On our folding drone a lever handle locks each arm. Its springs keep it shut, but a strap or a branch could flick it open, so it needs a catch that one thumb releases. The catch also holds the switch that reports the handle shut.

Measure from the axis of the arm's tube, 40 mm in diameter, on which the catch sits. The shut handle is a channel 17 mm wide, centred on the axis, with its back 54.5 mm away. Both its cheeks have a window 14 mm long, whose edge nearer the tube is 44.5 mm from the axis. In one cheek a magnet sits at 41 mm.

The switch is a 5 mm barrel, 19 mm long, with a flat 2 mm off its centre that must face the magnet. Its 3.5 mm neck, 15 mm long, carries the lead into the tube through a 3.6 mm hole, 13.4 mm off the tube's middle plane on the magnet's side. Along the tube, the middles of window, magnet and hole are in line.

Four an aircraft, 4,000 a year; dust and spray.

I make ring, spring and switch holder as one moulding in PA6, which is tough enough to flex thousands of times. The ring is 12 mm long with a 2.5 mm wall. It slides on the tube and is glued.

A 3 mm leaf runs past one cheek with 0.4 mm of play, and its barb reaches 1.8 mm into the window. The barb's face is undercut, so a pull on the handle draws it in. Its back is a ramp, so the handle snaps home by itself. Over the 25 mm from ring to barb, bending by 1.8 mm strains the root by 1.5 x 3 x 1.8 / 25² = 1.3%. A tab beyond the handle's back takes the thumb.

On the other side an 8.2 mm boss holds the switch, 0.8 mm clear of the handle. The seat has a flat, so the switch goes in only one way round. Its neck passes into the tube's hole and pegs the catch in position while the glue sets.

CAD program (CadQuery, mm):

```python
"""Safety catch."""

import math
import cadquery as cq

TUBE_D = 40
TUBE_SEAT = 40.2
HANDLE_AT = (16.5, -42.5)
HANDLE_W = 17
HANDLE_BACK = 12
SAFETY_L = 12
SAFETY_WALL = 2.5
SAFETY_GAP = 0.4
SAFETY_DRAFT = 0.6
SAFETY_EDGE, SAFETY_PLAY, LEAF_T, BARB, THUMB_TAB = -2, 1.5, 3, (1.8, 4), (10, 5)  # the cheek's edge that it hooks behind; the barb's reach and length; the tab's length and rise
SENSOR_D, SENSOR_L, SENSOR_BOSS, MAGNET_Y = 5, 19, 8.2, 1.5  # the catch's Hall switch reads a magnet in the handle's cheek
SENSOR_FLAT, SENSOR_NECK, SENSOR_GAP, PEG_PLAY = 2, (3.5, 15), 0.8, 0.1  # its flat, from the axis; its neck, which pegs the catch to the tube; from its boss to the handle
SIDES = (1, -1)


def tan(angle):
    return math.tan(math.radians(angle))


SENSOR_Z, SENSOR_TIP = -HANDLE_W / 2 - SENSOR_GAP - SENSOR_BOSS / 2, HANDLE_AT[1] + MAGNET_Y - SENSOR_D / 2


def drum(r, length, draft):
    """A round body about the x axis, drafted both ways from its middle; length is that of each half."""
    end = r - length * tan(draft)
    return (
        cq.Workplane("XY")
        .polyline([(-length, 0), (-length, end), (0, r), (length, end), (length, 0)])
        .close()
        .revolve(360, (0, 0, 0), (1, 0, 0))
    )


def slab(outline, length, taper):
    """An outline on the YZ plane, extruded to a level along x and narrowed on its way."""
    base = cq.Workplane("YZ").polyline(outline).close()
    start = base.val()
    end = base.offset2D(-abs(length) * tan(taper), "intersection").val().translate(cq.Vector(length, 0, 0))
    return cq.Workplane(obj=cq.Solid.makeLoft([start, end]))


SAFETY_R, LEAF_Z = TUBE_SEAT / 2 + SAFETY_WALL, HANDLE_W / 2 + SAFETY_GAP
LEAF_ROOT, BARB_Y, LEAF_KNEE = -math.sqrt(SAFETY_R ** 2 - LEAF_Z ** 2), HANDLE_AT[1] + SAFETY_EDGE - SAFETY_PLAY, HANDLE_AT[1] - HANDLE_BACK - 1
SENSOR_MOUTH, SENSOR_STOP = (0, SENSOR_TIP - 1, SENSOR_Z), (0, SENSOR_TIP + SENSOR_L, SENSOR_Z)


def safety_leaf():
    """The barb's face is undercut, so that a pull on the handle draws it in; its back is the lead-in."""
    reach, outer, tip = HANDLE_W / 2 - BARB[0], LEAF_Z + LEAF_T, (LEAF_KNEE - THUMB_TAB[0], LEAF_Z + THUMB_TAB[1])
    return [(LEAF_ROOT + 2, LEAF_Z - 1), (LEAF_ROOT - 0.5, LEAF_Z - 1), (LEAF_ROOT - 1.5, LEAF_Z), (BARB_Y, LEAF_Z), (BARB_Y + 0.4, reach), (BARB_Y - 0.4, reach), (BARB_Y - BARB[1], LEAF_Z),
            (LEAF_KNEE, LEAF_Z), tip, (tip[0] + 1, tip[1] + 2), (LEAF_KNEE + 0.5, outer), (LEAF_ROOT, outer), (LEAF_ROOT + 2, outer + 1.5)]


def sensor_section(at, grow=0):
    """The switch's barrel; the flat faces the magnet."""
    r, flat = SENSOR_D / 2 + grow, SENSOR_FLAT + grow
    half = math.sqrt(r ** 2 - flat ** 2)
    return cq.Workplane("XZ", origin=at).moveTo(-half, flat).threePointArc((0, -r), (half, flat)).close().val()


def sensor_seat():
    """Its flat keys the switch, and the switch's shoulder stops on its floor."""
    grow = PEG_PLAY / 2
    barrel = cq.Solid.makeLoft([
        sensor_section(SENSOR_STOP, grow),
        sensor_section(SENSOR_MOUTH, grow + (SENSOR_STOP[1] - SENSOR_MOUTH[1]) * tan(0.5)),
    ])
    r = (SENSOR_NECK[0] + 0.25) / 2
    neck = cq.Solid.makeCone(r, r - SENSOR_NECK[1] * tan(0.5), SENSOR_NECK[1], cq.Vector(*SENSOR_STOP), cq.Vector(0, 1, 0))  # it narrows to the neck's size and 0.05 at the tube
    return cq.Workplane(obj=barrel).union(cq.Workplane(obj=neck)).cut(drum(TUBE_SEAT / 2, SAFETY_L, -SAFETY_DRAFT))


boss = (
    cq.Workplane("XZ", origin=SENSOR_MOUTH)
    .circle(SENSOR_BOSS / 2)
    .extrude(SENSOR_MOUTH[1] + TUBE_D / 4)
    .faces("<Y")
    .edges()
    .chamfer(0.6)
)

catch = drum(SAFETY_R, SAFETY_L / 2, SAFETY_DRAFT)
for s in SIDES:
    catch = catch.union(slab(safety_leaf(), s * SAFETY_L / 2, SAFETY_DRAFT))

result = (
    catch
    .union(boss)
    .cut(drum(TUBE_SEAT / 2, SAFETY_L, -SAFETY_DRAFT))
    .cut(sensor_seat())
)
```
